A drone's fuel tank is lowered through its belly on a screwed hatch. This part gives the hatch something to close on.

Datum: x forward from the wing's root leading edge, y from the centre line, z up from the ground.
- The belly skin is 1.5 mm thick, with its keel near z = 223. Its opening runs from x = −409 to −47 and up both sides to z = 288 at the rear and 268 at the front.
- The hatch lies flush in the opening. Ten 2.9 x 9.5 tapping screws enter square to the skin, on each side at (x, z) = (−398, 280), (−341, 277), (−284, 274), (−227, 271) and (−55, 244).
- The tank with its straps passes vertically: x = −393 to −53, y = ±104.5, with its upright corners rounded by 43 mm.
- Free room: x = −418 to −38, below z = 300.
- Tank, fuel and hatch weigh 9 kg and see 3.5 g.
- Petrol vapour and splashes. Yearly need: 40.

The load is 9 x 9.81 x 3.5 = 309 N, or 31 N a screw on average. It hangs at the tank's middle, 38 mm ahead of the screws' middle. The two front screws, 206 mm ahead of that middle, bear the most: with 138 580 mm² as the sum of all ten squared distances, 31 + 309 x 38 x 206 / 138 580 = 48 N each. That is still little, so a thin frame is enough if the screws have depth to bite in.

The frame is 2 mm thick and follows the inside of the skin with 0.15 mm for adhesive. It laps 8 mm past the opening all round. At each end a 5 mm land shows inside the opening for the hatch to rest on. The window is 352 x 212 mm, which passes the tank with 1 mm to spare at the front and 1.5 mm at each side.

Ten bosses of 7.5 mm diameter with 2.3 mm pilot holes stand inward, each square to the skin at its own place. Ten directions on a curved frame would need a costly moulding tool; sintering in PA12 needs none, and this nylon withstands petrol.

The model, in CadQuery:

```python
"""Tank seat. The swollen tank passes through it with its straps."""

import math
import cadquery as cq

# rows: x, half width, keel, widest line, top
POD_ROWS = ((-760, 62, 316, 391, 402), (-690, 92, 286, 402, 443), (-640, 111, 267, 410, 474), (-560, 135, 245, 417, 493), (-440, 156, 229, 423, 501),
            (-210, 165, 223, 430, 506), (40, 164, 222, 429, 504), (210, 153, 222, 414, 499), (380, 131, 224, 389, 482),
            (545, 103, 247, 359, 441), (660, 72, 283, 339, 392), (725, 42, 306, 328, 359), (750, 22, 313, 324, 341),
            (758, 10, 318, 323, 331), (760, 4, 320, 323, 326))
POD_FULL = (2.5, 4)
POD_LEAN = (0.22, 0.25)
POD_WALL = 1.5
POD_STEP = 22
GLUE = 0.15  # bond line
DRAFT = 2  # of the formed halves, degrees
TANK_HATCH = (-409, -47, 288, 268)  # the opening's rear and front ends, and the height of its edge at each
TANK_HATCH_SCREWS = (*((-398 + 57 * k, 280 - 3 * k) for k in range(4)), (-55, 244))
TANK = (330, 200, 182)
TANK_R = 34
SWELL = 1.03  # how much polyethylene grows in petrol
STRAP_THICK = 1.5
PILOT_D = 2.3
COVER_SCREW = 9.5
TANK_LAND = 5


def tan(degrees):
    return math.tan(math.radians(degrees))


def rod(d, start, way, length):
    return cq.Workplane(obj=cq.Solid.makeCylinder(d / 2, length, start, way))


def running(lengths):
    """The running total of some lengths, from 0."""
    return [sum(lengths[:k]) for k in range(len(lengths) + 1)]


def reached(values, limit):
    """How many of some rising values are at or under a limit."""
    return sum(value <= limit for value in values)


def faired(rows, count=900):
    """Rows at even steps, on curves that pass through the given ones and never overshoot them."""
    steps = [math.hypot(b[0] - a[0], max(abs(v - u) for u, v in zip(a[1:], b[1:]))) for a, b in zip(rows, rows[1:])]
    rates = [[(v - u) / h for u, v in zip(a, b)] for a, b, h in zip(rows, rows[1:], steps)]
    slopes = [rates[0], *([2 * p * q / (p + q) if p * q > 0 else 0 for p, q in zip(a, b)] for a, b in zip(rates, rates[1:])), rates[-1]]
    run, out = running(steps), []
    for i in range(count):
        s = i * run[-1] / (count - 1)
        k = min(reached(run, s), len(steps)) - 1
        t, h = (s - run[k]) / steps[k], steps[k]
        out.append(tuple((1 + 2 * t) * (1 - t) ** 2 * a + t * (1 - t) ** 2 * h * p + t * t * (3 - 2 * t) * b + t * t * (t - 1) * h * q
                         for a, b, p, q in zip(rows[k], rows[k + 1], slopes[k], slopes[k + 1])))
    return out


def row_at(fine, x):
    """The row at x, and the slope of each of its sizes."""
    k = min(max(sum(row[0] < x for row in fine), 1), len(fine) - 1)
    slopes = [(v - u) / (fine[k][0] - fine[k - 1][0]) for u, v in zip(fine[k - 1], fine[k])]
    return [u + s * (x - fine[k - 1][0]) for u, s in zip(fine[k - 1], slopes)], slopes


def landing(body, x, z, side):
    """The point where a line from the side first meets a body, and the outward normal there."""
    inside = cq.Edge.makeLine(cq.Vector(x, side * 200, z), cq.Vector(x, 0, z)).intersect(body)
    hit = max(inside.Vertices(), key=lambda v: side * v.Center().y)
    point = hit.Center()
    normal = min(body.Faces(), key=lambda face: face.distance(hit)).normalAt(point)
    return point, normal if normal.y * side > 0 else normal * -1


def sunk(fine, x, depth):
    """The section at x of the surface that lies depth under the pod's outside."""
    (_, w, keel, mid, top), (_, dw, dkeel, _, dtop) = row_at(fine, x)
    side = math.hypot(1, dw, 0.4)
    return x, w - depth * side, keel + depth * math.hypot(1, dkeel), mid, top - depth * math.hypot(1, dtop)


def flank(row, upper, t):
    """y and z of a section's outline: t runs from 0 at the widest line to 1 at the top or keel."""
    _, w, keel, mid, top = row
    power, lean, high = POD_FULL[not upper], POD_LEAN[not upper], (top if upper else keel) - mid
    rise = math.sin(t * math.pi / 2) ** (2 / power)
    y = w * (1 - lean * rise) * math.cos(t * math.pi / 2) ** (2 / power) if t < 1 else 0
    return y, mid + (high - math.copysign(y * tan(DRAFT), high)) * rise


def quarter(row, upper):
    fine = [cq.Vector(row[0], *flank(row, upper, (1 - math.cos(k * math.pi / 160)) / 2)) for k in range(161)]
    run = running([(b - a).Length for a, b in zip(fine, fine[1:])])
    points = [fine[0]]
    for k in range(1, 10):
        s = run[-1] * k / 10
        i = reached(run, s) - 1
        points.append(fine[i] + (fine[i + 1] - fine[i]) * ((s - run[i]) / (run[i + 1] - run[i])))
    points.append(fine[-1])
    ways = [way.normalized() * (run[-1] / 10) for way in (fine[1] - fine[0], fine[-1] - fine[-2])]
    return cq.Edge.makeSpline(points, tangents=ways, parameters=list(range(11)), scale=False)


def hull_section(row):
    top, keel = quarter(row, True), quarter(row, False)
    return cq.Wire.assembleEdges([top, top.mirror("XZ"), keel.mirror("XZ"), keel])


def hull(x0, x1, depth=0):
    """The pod's body from x0 to x1 and a little beyond, depth under the outside."""
    fine = faired(POD_ROWS)
    xs = [row[0] for row in fine]
    first, last = max(reached(xs, x0 - 2.5 * POD_STEP) - 1, 0), reached(xs, x1 + 2.5 * POD_STEP) - 1
    count = max(round((xs[last] - xs[first]) / POD_STEP), 5) + 3
    stations = [xs[round(first + (last - first) * k / count)] for k in range(count + 1)]
    return cq.Solid.makeLoft([hull_section(sunk(fine, x, depth)) for x in stations])


def seat(body, wall, rim, window, screws):
    """A frame that is bonded behind an opening and carries its cover's screws."""
    frame = (
        cq.Workplane(obj=body(wall + GLUE))
        .intersect(rim)
        .cut(cq.Workplane(obj=body(wall + GLUE + 2)))
        .cut(window)
    )
    for point, normal in screws:
        frame = frame.union(rod(7.5, point - normal * (wall + 1.3), normal * -1, COVER_SCREW - wall - 1))
    for point, normal in screws:
        frame = frame.cut(rod(PILOT_D, point, normal * -1, COVER_SCREW + 1))
    return frame


def belly_opening(sizes, grow=0):
    x0, x1, z0, z1 = sizes
    return (
        cq.Workplane("XZ")
        .polyline([(x0 - grow, 200), (x1 + grow, 200), (x1 + grow, z1 + grow), (x0 - grow, z0 + grow)])
        .close()
        .extrude(250, both=True)
        .edges("|Y")
        .fillet(10)
    )


def tank_bay(depth):
    return hull(TANK_HATCH[0] - 20, TANK_HATCH[1] + 20, depth)


def tank_hatch_screws():
    bay = tank_bay(0)
    return [landing(bay, x, z, side) for x, z in TANK_HATCH_SCREWS for side in (1, -1)]


(x0, x1, _, _), wide = TANK_HATCH, math.ceil(SWELL * TANK[1] / 2 + STRAP_THICK) + 1
window = (
    cq.Workplane("XY", origin=((x0 + x1) / 2, 0, 200))
    .rect(x1 - x0 - 2 * TANK_LAND, 2 * wide)
    .extrude(120)
    .edges("|Z and >X")
    .fillet(TANK_R + 2)
)

result = seat(tank_bay, POD_WALL, belly_opening(TANK_HATCH, 8), window, tank_hatch_screws())
```
